A bought thumb-stick module has to sit on the side of the index finger. Datum: the middle of its board's underside, X toward the fingertip, Z out of the finger.

The board is 34 × 26 × 1.6 mm, with 3.2 mm holes at 26.5 × 20. Solder joints 1.2 mm across stand 1.5 mm below it: threes at (10.5, 0) along Y and (0.5, −10) along X, both 2.5 apart, and at (−8, −10.8) along X, 1.5 apart; pairs at (−11, ±3) along X, 3 apart; singles at (−6, ±6.5) and (7, ±6.5). A 2.4 mm lead leaves over the −Y edge at X = −8, lying on the board, and gets tugged.

Below is a flat saddle on the finger's band, X from −2.3 to 9.7 and 14 wide, with a tenon 4.6 × 8 and 1.6 high at the datum. The thumb pushes with 15 N. Indoor use, 100 a year.

The thumb's push should pass straight through to the saddle, so the mount is a flat plate between board and saddle, glued to both. It is PLA, printed flat with its pegs up.

The plate is 35 × 27 mm, half a millimetre past the board all round. At 1.8 thick it is deeper than the 1.5 mm solder joints, and each row of joints gets its own window 2.8 wide. The board therefore lies flat, and most of the plate is left to carry it.

Four pegs of 2.8 mm, 2.2 high with chamfered ends, place the board in its holes. A 5.0 × 8.4 opening in the middle drops over the tenon with 0.2 a side, which fixes the mount's direction while the glue sets.

Beside the −Y edge stands an eye with a 2.8 mm hole. The lead is glued into it, so a tug ends there and not at the solder.

The model, in FreeCAD:

```python
"""Stick mount."""

import FreeCAD as App
import Part
from FreeCAD import Vector

PLAY = 0.2  # a side, round the pegs, the tenon and the lead
WALL = 1.2
LEAD_IN = 0.4
BAND_W = 4.6
STICK_BOARD, STICK_HOLES, STICK_X = (34, 26), (26.5, 20), 0.5
MOUNT_T, MOUNT_RIM = 1.8, 0.5
MOUNT_TENON = 8
LEAD_D = 2.4
LEAD_X = -8
LEAD_EYE_L = 2.4
SOLDER = ((STICK_X + 10, 0, 90, 2.5, 3), (STICK_X, -10, 0, 2.5, 3), (LEAD_X, -10.8, 0, 1.5, 3), *((STICK_X - 11.5, k * 3, 0, 3, 2) for k in (-1, 1)),
          *((STICK_X + i * 6.5, k * 6.5, 0, 1, 1) for i in (-1, 1) for k in (-1, 1)))
SOLDER_ROOM = 2.8
BOARD_T = 1.6
BOARD_HOLE = 3.2
LEAD_Z = BOARD_T + LEAD_D / 2
STICK_PEGS = [(i * STICK_HOLES[0] / 2, k * STICK_HOLES[1] / 2) for i in (-1, 1) for k in (-1, 1)]


def plate(length, width, radius=0):
    """A centred plate as thick as the mount, with its top at z = 0."""
    box = Part.makeBox(length, width, MOUNT_T, Vector(-length / 2, -width / 2, -MOUNT_T))
    if radius:
        box = box.makeFillet(radius, [e for e in box.Edges if e.BoundBox.ZLength > MOUNT_T / 2])
    return box


mount = plate(STICK_BOARD[0] + 2 * MOUNT_RIM, STICK_BOARD[1] + 2 * MOUNT_RIM, 1)
mount = mount.cut(plate(BAND_W + 2 * PLAY, MOUNT_TENON + 2 * PLAY))
for x, y, turn, pitch, count in SOLDER:  # a window under each row of solder joints
    window = plate(pitch * (count - 1) + SOLDER_ROOM, SOLDER_ROOM, 1)
    window.Placement = App.Placement(Vector(x, y, 0), App.Rotation(Vector(0, 0, 1), turn))
    mount = mount.cut(window)

peg = Part.makeCylinder(BOARD_HOLE / 2 - PLAY, BOARD_T + 0.6)
peg = peg.makeChamfer(LEAD_IN, [e for e in peg.Edges if e.CenterOfMass.z > BOARD_T])
pegs = [peg.translated(Vector(x, y, 0)) for x, y in STICK_PEGS]

# the lead is glued in this eye, which relieves its solder joints
eye_y = -(STICK_BOARD[1] / 2 + PLAY)
eye_r = LEAD_D / 2 + PLAY + WALL
low_left = Vector(LEAD_X - eye_r, eye_y, -MOUNT_T)
low_right = Vector(LEAD_X + eye_r, eye_y, -MOUNT_T)
right = Vector(LEAD_X + eye_r, eye_y, LEAD_Z)
top = Vector(LEAD_X, eye_y, LEAD_Z + eye_r)
left = Vector(LEAD_X - eye_r, eye_y, LEAD_Z)
outline = Part.Wire([
    Part.LineSegment(low_left, low_right).toShape(),
    Part.LineSegment(low_right, right).toShape(),
    Part.Arc(right, top, left).toShape(),
    Part.LineSegment(left, low_left).toShape(),
])
eye = Part.Face(outline).extrude(Vector(0, -LEAD_EYE_L, 0))
eye = eye.cut(Part.makeCylinder(LEAD_D / 2 + PLAY, LEAD_EYE_L + 2, Vector(LEAD_X, eye_y + 1, LEAD_Z), Vector(0, -1, 0)))

result = mount.multiFuse(pegs + [eye]).removeSplitter()
Part.show(result)
```
